Film 95 mm wide runs from its supply roll round this roller, which must turn freely and stay straight at a film tension of up to 5 N. 60 a year.

It stands between two posts whose inner faces are 380 mm apart. Each post is 12 mm thick and has a seat, flush with its inner face, for a ball bearing of 12 x 21 x 5 mm. The inner rings turn with the roller and have to be tight on it. They measure 14.9 mm outside, and nothing on the roller may rub the outer rings. Behind each seat an 18 mm hole runs through the post.

Two edge guides with a 20 mm bore slide along the roller and are clamped at the film's edges, so they need an even, smooth surface the whole way. Operators touch it with bare hands.

Sliding edge guides call for a hard, even surface that doesn't rust, so I turn and grind the roller from 303 bar and passivate it. The body is 19.94 mm across, which gives a 20 mm bore 0.06 mm of play. It is 378 mm long and stops 1 mm short of each post.

From there a 14 mm shoulder, 1 mm long, locates the bearing. It is smaller than the 14.9 mm inner ring, so it can't rub the outer one. The journals are 12.006 mm for a light press and 10 mm long, and end inside the posts. Chamfers of 0.5 mm start the rings. Left square, the body's own two end edges could cut a bare hand once ground, so each has a 0.3 mm chamfer.

Film wrapped right round would pull with 10 N. That bends the roller 10 × 380³ / (48 × 193,000 × 7,760) = 0.008 mm.

The part in FreeCAD (millimetres):

```python
"""Guide roller."""

import FreeCAD as App
import Part
from FreeCAD import Vector

PLAY = 0.06
GUIDE_BEARING = dict(bore=12, d=21, w=5, ring=14.9, shoulder=14)  # ISO 15, 6801
JOURNAL_OVER = 0.006
SHOULDER_L = 1
POST_Y = 190
GUIDE_D = 20
GUIDE_JOURNAL = 10
SHAFT_EDGE = 0.5
BODY_EDGE = 0.3  # operators touch the body with bare hands
GUIDE_STEPS = [
    (GUIDE_D - PLAY, POST_Y - SHOULDER_L),
    (GUIDE_BEARING["shoulder"], POST_Y),
    (GUIDE_BEARING["bore"] + JOURNAL_OVER, POST_Y + GUIDE_JOURNAL),
]
steps = GUIDE_STEPS

cylinders = [Part.makeCylinder(d / 2, 2 * reach, Vector(0, 0, -reach)) for d, reach in steps]
rims = [e for e in cylinders[0].Edges if abs(abs(e.CenterOfMass.z) - steps[0][1]) < 1e-4]
cylinders[0] = cylinders[0].makeChamfer(BODY_EDGE, rims)
shaft = cylinders[0].multiFuse(cylinders[1:]).removeSplitter().Solids[0]

end_z = steps[-1][1]
ends = [e for e in shaft.Edges if abs(abs(e.CenterOfMass.z) - end_z) < 1e-4]
shaft = shaft.makeChamfer(SHAFT_EDGE, ends)

result = shaft
Part.show(result)
```
